- Top half of a 45 g toy quadcopter's body. Origin on the ground below its centre; -y is forward; mm.
- Lower shell: level joint at z 16.2; 1.6 holes at (±20.3, -20.9) and (±20.5, 18.9), in 3.3 sockets open above z 14.2.
- Motors at x, y ±32.5: 7.0 cans, tops at z 24.0; 3.6 propeller hubs turn above.
- Guard collars round the cans: 8.6 across, z 16.2 to 19.6, with 2.6 wide arms at ±62° from the outward diagonal, tops at z 18.9. Hold them down.
- Light covers: sleeves of 5.6 bore, axis outward at z 16.2. Each snaps over a barb under the lower shell's half of the spigot; this shell's half holds it up on the barb.
- Top frame: 11.8 x 30.5, 2.0 deep, y -15.75 to 14.75. Panel pegs, 1.4, pass down at x ±3.9, y -6.3 and 7.2.
- Button: 7.7 across at y -10.6.
- Nose ring: 12.4 neck at z 18.5.
- Control board: top at z 19.2; its resistors need 1.2 free under the top frame. Barometer on it at (-6.6, -2.4), 1.0 high, under a 2.0 thick foam that is glued to this shell and squeezed to 1.4.
- Loads: 0.19 N lift per motor; 1.5 m falls; propellers pulled off by hand.
- 200,000 a year.

Falls and hands load this shell far more than 0.19 N of lift does, so I want a tough, light skin with every seat moulded in. That suggests injection-moulded ABS, 1.0 mm thick.

Everything opens straight up or down. The joint passes through the light axes, so each light spigot is a half oval with no undercut, and the nose opening is an arch that runs out at the joint.

Four 3.1 mm bosses reach 2 mm below the joint into the lower shell's sockets. They locate the shells and take tapping screws from below.

Each pod has a step and four ribs at z 19.6 that hold the guard's collar down. Its lip sits 0.2 mm above the can with a 4.9 mm mouth: the hub turns freely, but the can can't follow when a propeller is pulled off.

The top pocket gives the frame 0.1 mm a side, and a well in it keeps the button captive.

The model, in build123d:

```python
"""Upper shell."""

import math
from functools import cache
from build123d import *

MOTOR_XY = 32.5
ARM = MOTOR_XY * math.sqrt(2)
SEAM = 16.2  # the level joint between the shells
WALL = 1.0
INNER_WALL = 0.95
DRAFT = 1.0
PLAY = 0.1  # a side, between moulded pieces
CORNERS = {"front left": (1, -1), "front right": (-1, -1), "rear right": (-1, 1), "rear left": (1, 1)}
BODY_HALF, BODY_FLARE, BODY_FRONT, BODY_TAIL = 22.2, 0.03, -26.2, 21.0
PLAN_FULL, BACK_FULL, BELLY_FULL, FULL_GAIN = 2.7, 3.7, 4.5, 0.045  # 2 is an ellipse, more is squarer; the gain is per mm toward the tail
BACK_HIGH, BACK_PEAK_Y, BACK_FALL_X, BACK_FALL_Y = 9.4, -6, 66, 39
BELLY_DEEP, BELLY_FALL = 10.7, 56
ARM_HALF, ARM_HIGH, ARM_DEEP, ARM_ROOT = 2.9, 3.1, 3.8, 26
RIDGE_R, RIDGE_TOP, RIDGE_PEAK_Y, RIDGE_BEND, RIDGE_SPREAD, RIDGE_END, RIDGE_FULL = 7.9, 28.6, -13.5, 59, 0.018, 8, 2.45
ARM_BLEND, RIDGE_BLEND, POD_BLEND = 3.4, 1.1, 1.2
SKIN_LEAN = 0.035  # draft at the seam
CHEEK, FLANK, TAIL = (13, -24.5), (22, 0), (0, 21)  # where the lofts of arms and nose meet at the seam
POD_R = 5.4
POD_END_R = 4.9
POD_TOP = 25.3
POD_MOUTH_D = 4.9
SOCKET_R = 3.55
GROOVE_R = 4.05
SPIGOT_D = 5.5
SPIGOT_END = 7.5
SPIGOT_LEAD_IN = {1: (0.1, 0.1), -1: (0.3, 0.2)}  # long and deep, on the upper and the lower half; the upper one is short, so that the sleeve can't tip off its barb
SPIGOT_W = 5.35  # the spigot is oval, so that the sleeve's sides are free to draw in while it rides over the barb
LED_D, LED_T, LED_AT, LIGHT_BORE = 3.2, 0.6, 5.5, 2.6
MOTOR_D = 7
MOTOR_TOP = 24.0
ROOT_ANGLE = 62
ROOT_W = 2.6
ROOT_TOP = 18.9
COLLAR_R, COLLAR_TOP = 4.3, 19.6  # the struts grow from a collar round the motor
NOSE_Y, NOSE_Z = -27.9, 18.5
RING_NECK_D = 12.4
CROWN_TOP, CROWN_ALONG, CROWN_ACROSS = 28.9, 80, 15.5
PANEL_HALF, PANEL_FRONT, PANEL_REAR, PANEL_CORNERS = 5.15, -15.0, 14.0, (3.4, 4.2)
BEZEL_W, LAYER = 0.75, 1.0
VENT_X, VENT_Y, VENT_PITCH, VENT_SIZE = 3.2, -3.8, 4.4, (2.3, 1.8)
VENTS = [(s * VENT_X, VENT_Y + k * VENT_PITCH) for s in (1, -1) for k in range(4)] + [(0, VENT_Y + (k + 1.5) * VENT_PITCH) for k in range(3)]
PEGS = [(s * 3.9, y) for s in (1, -1) for y in (-6.3, 7.2)]
PEG_D = 1.4
PEG_L = 2.8
BUTTON_Y = -10.6
BUTTON_TOP = 29.4
BUTTON_FLANGE = 7.7
STEM_D = 1.9
BUTTON_RIM = BUTTON_TOP - 3.4
WELL_FLOOR = BUTTON_RIM - 0.65
SCREW_D = 1.4
PILOT_D = 1.1
BOSS_D = 3.1
SHELL_SCREWS = [(s * x, y) for s in (1, -1) for x, y in ((20.3, -20.9), (20.5, 18.9))]
BOSS_JOINT = 14.2
BOARD_T = 0.8
BOARD_Z = 18.4
BOARD_TOP = BOARD_Z + BOARD_T
PART_ROOM = 1.2  # free height over the board where the top panel's pocket comes lowest
BAROMETER_AT, BAROMETER_SIZE, FOAM_SIZE = (-6.6, -2.4), (2.5, 2.0, 1.0), (4, 4, 2)
FOAM_AT, FOAM_SQUEEZE = (BAROMETER_AT[0] + 0.4, BAROMETER_AT[1], BOARD_TOP + BAROMETER_SIZE[2]), 0.3
BOTTOM = (Align.CENTER, Align.CENTER, Align.MIN)


def pod_place(corner):
    sx, sy = CORNERS[corner]
    return Location((sx * MOTOR_XY, sy * MOTOR_XY, 0), (0, 0, math.degrees(math.atan2(sy, sx))))


PODS = [pod_place(corner) for corner in CORNERS]


def blend(radius, *gaps):
    """Joins shapes, each given by its distance from a point, with a fillet that grows with radius."""
    least = min(gaps)
    return least - radius * math.log(sum(math.exp((least - gap) / radius) for gap in gaps))


def skin_gap(x, y, h, side, pods):
    """How far outside the skin a point lies that is h above (side 1) or below (side -1) the seam."""
    up = side > 0
    high = BACK_HIGH / (1 + (x / BACK_FALL_X) ** 2 + ((y - BACK_PEAK_Y) / BACK_FALL_Y) ** 2) if up else BELLY_DEEP / (1 + (y / BELLY_FALL) ** 2)
    full = (BACK_FULL if up else BELLY_FULL) + FULL_GAIN * y
    plan = ((x / (BODY_HALF + BODY_FLARE * y)) ** PLAN_FULL + abs((2 * y - BODY_FRONT - BODY_TAIL) / (BODY_TAIL - BODY_FRONT)) ** PLAN_FULL) ** (1 / PLAN_FULL)
    size = (plan ** full + (h / high) ** full) ** (1 / full) + 1e-9
    cushion = (size - 1) / (math.hypot((plan / size) ** (full - 1) / BODY_HALF, (h / high / size) ** (full - 1) / high) + 1e-9)
    arms = [math.hypot(across / math.sqrt(2), h * ARM_HALF / (ARM_HIGH if up else ARM_DEEP)) - ARM_HALF + max(ARM_ROOT - along / math.sqrt(2), 0) ** 2 / 20
            for along, across in ((x + y, x - y), (x - y, x + y))]
    crest, lift = max(RIDGE_TOP - (y - RIDGE_PEAK_Y) ** 2 / (2 * RIDGE_BEND) - NOSE_Z, 1), NOSE_Z - SEAM
    rise = max(h - lift, 0) * RIDGE_R / crest if up else math.sqrt(h * h + 2 * h * lift)
    square = 2 + (RIDGE_FULL - 2) * math.exp(-((y - RIDGE_PEAK_Y) / 10) ** 2) * up  # its shoulders rise to the panel
    ridge = math.hypot(((x / (1 + RIDGE_SPREAD * (y - NOSE_Y))) ** square + rise ** square) ** (1 / square), max(y - RIDGE_END, 0)) - RIDGE_R
    gap = blend(RIDGE_BLEND, blend(ARM_BLEND, cushion, *arms), ridge)
    if pods:  # a stub inside each pod, onto which the arm flares
        stub_r, stub_h = POD_R - 0.45, 7 if up else 8
        gap = blend(POD_BLEND, gap, stub_r * (((math.hypot(x - MOTOR_XY, abs(y) - MOTOR_XY) / stub_r) ** 4 + (h / stub_h) ** 4) ** 0.25 - 1))
    return gap + SKIN_LEAN * h


def reach(start, way, side, inset, step=0.7):
    """How many times way leads from start to the skin, or to the face that lies inset inside it."""
    def beyond(t):
        x, y, h = (a + t * b for a, b in zip(start, way))
        point = (abs(x), y, abs(h))
        gap = skin_gap(*point, side, not inset)
        if not inset or gap < -3:
            return gap > 0
        slope = math.hypot(*(skin_gap(*(v + 0.01 * (i == k) for i, v in enumerate(point)), side, False) - gap for k in range(3))) / 0.01
        return gap + inset * slope > 0
    far = step
    while not beyond(far):
        far += step
    near = far - step
    for _ in range(22):
        middle = (near + far) / 2
        near, far = (near, middle) if beyond(middle) else (middle, far)
    return near


@cache
def half_section(x, y, heading, side, inset):
    """The skin's outline in an upright plane, from over (x, y) down to the seam."""
    c, s, steps = math.cos(heading), math.sin(heading), 12
    wide, high = reach((x, y, 0), (c, s, 0), side, inset), reach((x, y, 0), (0, 0, 1), side, inset)

    def point(k):
        turn = math.pi / 2 * k / steps
        way = (c * wide * math.sin(turn), s * wide * math.sin(turn), high * math.cos(turn))
        t = reach((x, y, 0), way, side, inset, 0.1)
        return Vector(x + t * way[0], y + t * way[1], SEAM + side * t * way[2])
    points = [point(k) for k in range(steps + 1)]
    ends = [(point(0.05) - points[0]) * 20, (points[-1] - point(steps - 0.05)) * 20]
    return Edge.make_spline(points, ends, parameters=list(range(steps + 1)), scale=False)


def limb(angle, length, count, roots, waist, ease, side, inset):
    """The faces of an arm or of the nose: a loft from the body's centre outward, through sections that start as a V between two roots and end square."""
    along, sections = Vector(1, 0).rotate(Axis.Z, angle), []
    for k in range(count + 1):
        part = k / count - 0.6 * math.sin(math.tau * k / count) / math.tau
        foot, sweep, halves = along * length * part, abs(1 - part) ** ease, []
        for root in map(Vector, roots):
            ahead = along * root.dot(along)
            aside = root - ahead
            aim = ahead * sweep + aside.normalized() * (waist + (aside.length - waist) * sweep ** ease)
            halves.append(half_section(round(foot.X, 9), round(foot.Y, 9), round(math.atan2(aim.Y, aim.X), 9), side, inset))
        sections.append(Wire([halves[0].reversed(), halves[1]]))
    end = Face(Wire([*sections[-1].edges(), Edge.make_line(halves[0] @ 1, halves[1] @ 1)]))
    return [*Shell.make_loft(sections).faces(), end]


@cache
def skin(side, inset=0):
    """Body, arms and nose above (1) or below (-1) the seam, as one solid; with inset, the room inside."""
    faces = limb(-45, ARM - 2, 30, (CHEEK, FLANK), ARM_HALF, 1.5, side, inset) + limb(45, ARM - 2, 30, (FLANK, TAIL), ARM_HALF, 1.5, side, inset)
    faces += [face.mirror(Plane.YZ) for face in faces]
    faces += limb(-90, 0.1 - NOSE_Y - inset, 16, (CHEEK, (-CHEEK[0], CHEEK[1])), RIDGE_R, 1, side, inset)
    rim = [edge for face in faces for edge in face.edges() if all(abs((edge @ t).Z - SEAM) < 1e-4 for t in (0, 0.5, 1))]
    whole = Solid(Shell([*faces, Face(Wire(rim))]))
    nose_face = Location((0, NOSE_Y + inset, SEAM), (-side * DRAFT, 0, 0))
    return whole - nose_face * Pos(-CHEEK[0], -2, -15) * Solid.make_box(2 * CHEEK[0], 2, 30)


def turned(profile, axis=Axis.Z, rounds=()):
    """A solid of revolution: profile is (radius, z) about Z, or (x, radius) about X; rounds are (corner's number, radius)."""
    with BuildPart() as part:
        with BuildSketch(Plane.XZ) as section:
            Polygon(*profile, align=None)
            for corner, radius in rounds:
                fillet(section.vertices().sort_by_distance(profile[corner])[0], radius)
        revolve(axis=axis)
    return part.part


def drafted(x0, x1, y0, y1, root, tip, corner=0):
    """A rib or block that has these sizes at the height tip and grows toward root by the draft."""
    with BuildPart() as part:
        for z, grow in ((root, abs(tip - root) * math.tan(math.radians(DRAFT))), (tip, 0)):
            with BuildSketch(Plane.XY.offset(z)), Locations(((x0 + x1) / 2, (y0 + y1) / 2)):
                wide, long = abs(x1 - x0) + 2 * grow, abs(y1 - y0) + 2 * grow
                RectangleRounded(wide, long, corner + grow) if corner else Rectangle(wide, long)
        loft(ruled=True)
    return part.part


def post(at, d, root, tip):
    """A round boss or core pin, d across at its tip."""
    grown = d / 2 + abs(tip - root) * math.tan(math.radians(DRAFT))
    return Pos(*at) * turned([(0, root), (grown, root), (d / 2, tip), (0, tip)])


def pilot_hole(at, mouth, end):
    """For a tapping screw, with its lead-in."""
    way = math.copysign(1, end - mouth)
    return Pos(*at) * turned([(0, mouth), (SCREW_D / 2 + 0.05, mouth), (PILOT_D / 2 + 0.04, mouth + 0.25 * way), (PILOT_D / 2 - 0.04, end), (0, end)])


def at_pods(*solids):
    return [place * solid for place in PODS for solid in solids]


def arch(plane, width, top, bottom, length, spread=0):
    """A round-headed opening that starts at the plane's origin and runs along its x, where it grows by spread; it widens downward by the draft."""
    with BuildPart() as part:
        for run, half in ((0, width / 2), (length, (width + spread) / 2)):
            centre, flare = top - half, (top - half - bottom) * math.tan(math.radians(DRAFT))
            with BuildSketch(Plane.YZ.offset(run)):
                with BuildLine():
                    Polyline((half, centre), (half + flare, bottom), (-half - flare, bottom), (-half, centre))
                    ThreePointArc((-half, centre), (0, top), (half, centre))
                make_face()
        loft(ruled=True)
    return plane * part.part


def half_of(solid, side):
    return solid.split(Plane.XY.offset(SEAM), Keep.TOP if side > 0 else Keep.BOTTOM)


def on_light_axis(profile):
    return Pos(0, 0, SEAM) * turned(profile, Axis.X)


def spigot(side):
    long, deep = SPIGOT_LEAD_IN[side]
    with BuildPart() as part:
        for x, lead_in in ((GROOVE_R, 0), (SPIGOT_END - long, 0), (SPIGOT_END, deep)):
            with BuildSketch(Plane.YZ.offset(x)), Locations((0, SEAM)):
                Ellipse(SPIGOT_D / 2 - lead_in, SPIGOT_W / 2 - lead_in, rotation=90)
        loft(ruled=True)
    return half_of(part.part, side)


def light_room(side):
    bore, seat, back, front = LIGHT_BORE / 2, LED_D / 2 + PLAY, LED_AT - 0.05, LED_AT + LED_T + 0.15
    return half_of(on_light_axis([(2.5, 0), (2.5, bore), (back, bore), (back, seat), (front, seat), (front, bore), (SPIGOT_END, bore), (SPIGOT_END, 0)]), side)


def crown_z(x, y, depth):
    across = CROWN_ALONG - CROWN_ACROSS + math.sqrt((CROWN_ACROSS - depth) ** 2 - x * x)
    return CROWN_TOP - CROWN_ALONG + math.sqrt(across ** 2 - (y - RIDGE_PEAK_Y) ** 2)


@cache
def crown(depth):
    """All that lies under the top panel's curve, depth further in."""
    with BuildPart() as part:
        for y in range(-20, 21, 10):
            with BuildSketch(Plane.XZ.offset(-y)):
                with BuildLine():
                    arc = Spline(*[(x, crown_z(x, y, depth)) for x in (-9, -4.5, 0, 4.5, 9)])
                    Polyline(arc @ 1, (9, SEAM - 6), (-9, SEAM - 6), arc @ 0)
                make_face()
        loft()
    return part.part


def panel_prism(grow):
    with BuildPart() as part:
        with BuildSketch(Plane.XY.offset(SEAM + 2)) as outline:
            with Locations((0, (PANEL_FRONT + PANEL_REAR) / 2)):
                Rectangle(2 * (PANEL_HALF + grow), PANEL_REAR - PANEL_FRONT + 2 * grow)
            fillet(outline.vertices().group_by(Axis.Y)[0], PANEL_CORNERS[0] + grow)
            fillet(outline.vertices().group_by(Axis.Y)[-1], PANEL_CORNERS[1] + grow)
        extrude(amount=14)
    return part.part


def panel_holes(button_d, peg_d=0):
    """The vents and the button's hole, which go through panel, bezel and shell alike."""
    with BuildPart() as holes:
        with BuildSketch(Plane.XY.offset(SEAM + 2)):
            with Locations(*VENTS):
                SlotOverall(*VENT_SIZE, rotation=90)
            with Locations((0, BUTTON_Y)):
                Circle(button_d / 2)
            if peg_d:
                with Locations(*PEGS):
                    Circle(peg_d / 2)
        extrude(amount=14)
    return holes.part


@cache
def upper_outside():
    with BuildPart() as body:
        add(skin(1))
        pod = turned([(0, SEAM), (POD_R, SEAM), (POD_R - 0.07, COLLAR_TOP), (POD_END_R, POD_TOP - 0.4), (POD_MOUTH_D / 2 - 0.3, POD_TOP), (0, POD_TOP)], rounds=[(2, 40), (3, 0.4)])
        add(at_pods(pod + spigot(1)))
        add(panel_prism(BEZEL_W + PLAY) - crown(2 * LAYER), mode=Mode.SUBTRACT)  # pocket for bezel and panel
        add(post((0, BUTTON_Y), BUTTON_FLANGE + 0.5, CROWN_TOP, WELL_FLOOR), mode=Mode.SUBTRACT)  # a well keeps the button captive
        add([post(at, BOSS_D, SEAM, BOSS_JOINT) for at in SHELL_SCREWS])
    return body.part


@cache
def upper_room():
    with BuildPart() as pod:
        top = MOTOR_TOP + 2 * PLAY
        add(turned([(0, SEAM), (POD_R - 1.2, SEAM), (POD_END_R - WALL, top), (POD_MOUTH_D / 2 + 0.05, top), (POD_MOUTH_D / 2, POD_TOP), (0, POD_TOP)]))
        rib = drafted(SOCKET_R + 0.1, POD_END_R, -0.4, 0.4, top, COLLAR_TOP)  # four of them steady the can and stand on the guard's collar
        add([Rot(0, 0, angle) * rib for angle in (0, 90, 180, 270)], mode=Mode.SUBTRACT)
        add(guard_seat())
        add(light_room(1))
    with BuildPart() as room:
        add(skin(1, WALL))
        floor = panel_prism(BEZEL_W + PLAY + INNER_WALL) - crown(3 * LAYER)  # the pocket's floor, flat at its rear over the board's resistors
        add(floor.split(Plane.XY.offset(BOARD_TOP + PART_ROOM), Keep.TOP), mode=Mode.SUBTRACT)
        add([post(at, BOSS_D + 0.3, CROWN_TOP, crown_z(*at, LAYER + PEG_L)) for at in PEGS], mode=Mode.SUBTRACT)
        add(post((0, BUTTON_Y), BUTTON_FLANGE + 0.5 + 2 * INNER_WALL, CROWN_TOP, WELL_FLOOR - INNER_WALL), mode=Mode.SUBTRACT)
        x, y, z = FOAM_AT  # a pad that carries the barometer's foam
        add(drafted(x - 0.5, x + 1.5, y - 1.7, y + 2, CROWN_TOP, z + FOAM_SIZE[2] * (1 - FOAM_SQUEEZE)), mode=Mode.SUBTRACT)
        add(panel_holes(STEM_D + 0.8, PEG_D + 2 * PLAY) & crown(2 * LAYER - 0.3))
        add([post(at, BOSS_D + 0.2, POD_TOP, SEAM) for at in SHELL_SCREWS], mode=Mode.SUBTRACT)
        add([pilot_hole(at, BOSS_JOINT, SEAM + reach((*at, 0), (0, 0, 1), 1, WALL) - 0.2) for at in SHELL_SCREWS])
        add(arch(Plane((0, NOSE_Y - 0.5, 0), x_dir=(0, 1, 0), z_dir=(0, 0, 1)), RING_NECK_D + 2 * PLAY, NOSE_Z + RING_NECK_D / 2 + PLAY, SEAM, WALL + 1))
        add(at_pods(pod.part))
    return room.part


def strut_roots(play, reach_r):
    """A round-topped block at the root of each strut, which stands on the lower shell's rim; with play, its notch in the upper pod."""
    with BuildPart() as roots:
        for side in (1, -1):
            with BuildSketch(Rot(0, 0, side * ROOT_ANGLE) * Plane.YZ.offset(MOTOR_D / 2).location) as section:
                with Locations((0, SEAM)):
                    Rectangle(ROOT_W + 2 * play, ROOT_TOP + play / 2 - SEAM, align=(Align.CENTER, Align.MIN))
                fillet(section.vertices().group_by(Axis.Y)[-1], 0.4 * ROOT_W + play)
            extrude(amount=POD_R)
        with Locations((0, 0, SEAM)):
            Cylinder(reach_r, COLLAR_TOP - SEAM, align=BOTTOM, mode=Mode.INTERSECT)
    return roots.part


def guard_seat():
    """The upper pod's step and ribs hold the collar down on the lower shell. A guard that lies upside down keeps the shells from closing."""
    with BuildPart() as seat:
        add(turned([(0, SEAM), (COLLAR_R + 2 * PLAY, SEAM), (COLLAR_R + PLAY + 0.02, SEAM + 0.3), (COLLAR_R + PLAY - 0.02, COLLAR_TOP), (0, COLLAR_TOP)]))
        add(strut_roots(PLAY, POD_R + 0.5))
    return seat.part


with BuildPart() as shell:
    add(upper_outside())
    add(upper_room(), mode=Mode.SUBTRACT)

result = shell.part
```
